Inside a sealed chamber of a trailer adapter, a plug pin has to be connected to a socket contact that isn't in line with it. Design the conductor between them.

Both end in 1.4 mm studs, parallel and 5.3 mm apart, centre to centre. The conductor lies flat against the shoulders of both; each stud passes through it and is riveted over, with 1.5 mm of stud to fill the hole and form the head. One stud points up and the other down. No soldering is possible.

It must carry 16 A at 12 V without warming the plastic round it noticeably. In its own plane no other conductor comes nearer than 4.3 mm to the line between the studs, and at least 0.6 mm must stay clear. The chamber is dry, at −40 to +85 °C. We need 200,000 a year.

With two studs in parallel and nothing in between, a flat straight strip is enough. It is stamped from 0.5 mm C260 brass and tinned.

The width is 3.4 mm, which gives 1.7 mm² between the holes. Over 5.3 mm that is 6.2×10⁻⁸ × 0.0053 / 1.7×10⁻⁶ = 0.19 mΩ, or 0.05 W at 16 A. Half the width is 1.7 mm, so 2.6 mm stays clear to the nearest conductor.

The holes are 1.5 mm, so the 1.4 mm studs drop in and then swell to fill them when riveted. Beside each hole a web of 0.95 mm remains, nearly twice the thickness, which a punch cuts cleanly.

Round ends, concentric with the holes, keep that web even and leave no corners. The whole piece is 8.7 mm long. It is the same on both faces, so it can't be fitted the wrong way up.

CAD program (FreeCAD, mm):

```python
"""Left indicator link."""

import FreeCAD as App
import Part
from FreeCAD import Vector

SOCKET_PCR = 10.3
DIAMOND = (3.5, 5)
LINK_T, LINK_W = 0.5, 3.4
LINK_HOLE_D = 1.5

SOCKET = Vector(0, SOCKET_PCR, 0)
PLUG = Vector(0, DIAMOND[1], 0)

# Link between its plug pin and its socket contact.
side = Vector(LINK_W / 2, 0, 0)
end = Vector(0, LINK_W / 2, 0)
outline = Part.Wire([
    Part.LineSegment(PLUG + side, SOCKET + side).toShape(),
    Part.Arc(SOCKET + side, SOCKET + end, SOCKET - side).toShape(),
    Part.LineSegment(SOCKET - side, PLUG - side).toShape(),
    Part.Arc(PLUG - side, PLUG - end, PLUG + side).toShape(),
])
link = Part.Face(outline).extrude(Vector(0, 0, LINK_T))
for point in (PLUG, SOCKET):
    link = link.cut(Part.makeCylinder(LINK_HOLE_D / 2, LINK_T + 2, point - Vector(0, 0, 1)))

result = link
Part.show(result)
```
